- Gives a spring-loaded locking bolt its hole, so that a slide stays at home on an aluminium arm.
- The bolt is 8 mm across, hardened, with a 4 mm stroke; when locked, its tip just reaches the arm's face.
- Datum: the bolt at home, 17 mm beside the centre line of a 15 mm wide rail. From there the slide travels 150 mm outward.
- If power fails in mid-travel the bolt drops and drags along until the slide is home again.
- Locked, it holds 1,500 N along the arm.
- Carriages pass 4 mm above the arm's face. Rubber buffers begin 172 mm outward from the datum, and the arm's edge is 11 mm beyond the bolt's line.
- Quantity: 150 a year.

A hardened bolt dragging on aluminium would soon plough a groove, so the arm gets a steel track. C45 hardened to 50 HRC, laser-cut and blackened, takes both the dragging and the locking.

The carriages leave 4 mm. A 3 mm strip passes under them with 1 mm to spare, and the drawn bolt clears it by the same 1 mm.

The bolt's hole is 8.6 mm, so that the bolt drops in while the slide is still settling. At 1,500 N the bolt presses on it with 1,500 / (8 × 3) = 63 MPa. With a width of 16 mm, 3.7 mm remains on each side of the hole, at about 68 MPa.

The strip is 178 mm long and lies under the bolt for the whole 150 mm. Two countersunk M3 screws hold it, one 9 mm behind the hole and one 9 mm past the end of travel, where the bolt never meets them.

The part in build123d (millimetres):

```python
"""Detent strip. x runs outward along the arm from its pivot, y across from the rail's centre line, z up from the arm's face; the bolt at home is at DETENT_AT."""

from collections import namedtuple
from build123d import *

Z = Vector(0, 0, 1)
PITCH = {3: 0.5, 4: 0.7, 5: 0.8, 6: 1.0, 8: 1.25, 10: 1.5}
CLEAR = {3: 3.4, 4: 4.5, 5: 5.5, 6: 6.6, 8: 9.0, 10: 11.0}
SINK = {3: 6.8, 4: 9.0, 6: 13.5, 8: 18.0, 10: 22.5}  # for ISO 10642 heads
DRILL_POINT = 0.3  # height of a 118 degree point over its diameter
Holes = namedtuple("Holes", "points into d depth tap blind sink ream fine", defaults=(False, False, 0, False, 0))


def pitch_of(holes):
    return (holes.fine or PITCH[holes.d]) if holes.tap else 0


def lifted(points, z):
    return [(x, y, z) for x, y in points]


TRAVEL = 150
DETENT_AT = (40, -17)
DETENT_HOLE = 8.6
STRIP = 3
STRIP_SCREWS = [(DETENT_AT[0] + x, DETENT_AT[1]) for x in (-9, TRAVEL + 9)]
STRIP_HOLES = [Holes(lifted(STRIP_SCREWS, STRIP), -Z, CLEAR[3], STRIP, sink=SINK[3])]


def facing(point, way):
    """A place whose z axis points the given way."""
    return Plane(origin=point, z_dir=way).location


def hole_form(holes):
    """What one hole takes away, from its mouth at z = 0 upward."""
    radius, depth = holes.d / 2, holes.depth
    mouth = [(holes.sink / 2, 0), (radius, holes.sink / 2 - radius)] if holes.sink else [(radius, 0)]
    floor = [(radius, depth), (0, depth)]
    if holes.blind:
        core, deeper = (holes.d - pitch_of(holes)) / 2, depth + 3 * pitch_of(holes)
        floor = [(radius, depth), *[(core, depth), (core, deeper)] * holes.tap, (0, deeper + 2 * core * DRILL_POINT)]
    with BuildPart() as form:
        with BuildSketch(Plane.XZ):
            Polygon((0, 0), *mouth, *floor, align=None)
        revolve(axis=Axis.Z)
    return form.part


def drill(table):
    for holes in table:
        form = hole_form(holes)
        add([facing(point, holes.into) * form for point in holes.points], mode=Mode.SUBTRACT)


start, end = STRIP_SCREWS[0][0] - 5, STRIP_SCREWS[1][0] + 5
with BuildPart() as strip:
    with BuildSketch():
        with Locations(((start + end) / 2, DETENT_AT[1])):
            RectangleRounded(end - start, 16, 2)
        with Locations(DETENT_AT):
            Circle(DETENT_HOLE / 2, mode=Mode.SUBTRACT)
    extrude(amount=STRIP)
    drill(STRIP_HOLES)

result = strip.part
```
